Each slot of a generator's core needs a strip that keeps the coil side from springing out toward the rotor. 21,600 a year, 72 to a machine. Radii are from the shaft axis.

- The slot's mouth is 2.8 mm wide up to radius 131. Its lips slope out to a width of 5.9 at 132, and the flanks reach 6.0 at 132.9.
- A paper liner, 0.3 mm thick, covers each flank from 132 outward.
- The coil side, under its paper cover, pushes inward from radius 132.9.
- The rotor's surface turns at 128.95.
- The core is 140 mm long; liner and cover stand 6.5 mm out of both ends.
- The strip goes in from one end of the core, past the paper. Alternating field of 160 to 180 Hz, up to 170 °C, then varnish.

Metal would carry eddy currents in this field, and most plastics creep at 170 °C. Glass and epoxy laminate does neither: G11, the sister grade of G10 for 180 °C. It comes as profiled strip and is only sawn to length.

The section fills the space between lips and coil: 1.9 mm thick, 2.8 wide at the mouth, and sloped to match the lips. The coil's push seats it on those slopes. Its inner face lies at radius 131, 2 mm from the rotor.

At its widest it is 5.2 mm, 0.8 less than the slot. The liner takes 0.6 of that, and 0.1 on each side lets the strip slide in without dragging the paper along.

It is 153 mm long, as long as liner and cover, so the coil side is held over the whole length of its paper.

The model, in build123d:

```python
"""Slot wedge."""

from math import cos, radians, tan
from build123d import *

CORE_LENGTH = 140
SLOTS = 72
SLOT_PITCH = 360 / SLOTS
TOOTH, SLOT_MOUTH = 5.6, 2.8
SLOT_LIP_R = 131
SLOT_NECK_R = 132
WEDGE_R = 132.9
CUFF = 6.5
WEDGE_PLAY = 0.8


def slot_half_width(r, inset=0):
    """The teeth have parallel sides, so the slots widen outward."""
    return r * tan(radians(SLOT_PITCH / 2)) - (TOOTH / 2 + inset) / cos(radians(SLOT_PITCH / 2))


def wedge_corners(play=0):
    """The coil presses the wedge onto the slopes of the tooth tips; its flanks have play."""
    mouth, neck = SLOT_MOUTH / 2, slot_half_width(SLOT_NECK_R)
    shoulder = SLOT_NECK_R - play / 2 * (SLOT_NECK_R - SLOT_LIP_R) / (neck - mouth)
    side = [(SLOT_LIP_R, mouth), (shoulder, neck - play / 2), (WEDGE_R, slot_half_width(WEDGE_R) - play / 2)]
    return [(r, -w) for r, w in side] + side[::-1]


with BuildPart() as wedge:
    with BuildSketch():
        Polygon(*wedge_corners(WEDGE_PLAY), align=None)
    extrude(amount=CORE_LENGTH / 2 + CUFF, both=True)

result = wedge.part
```
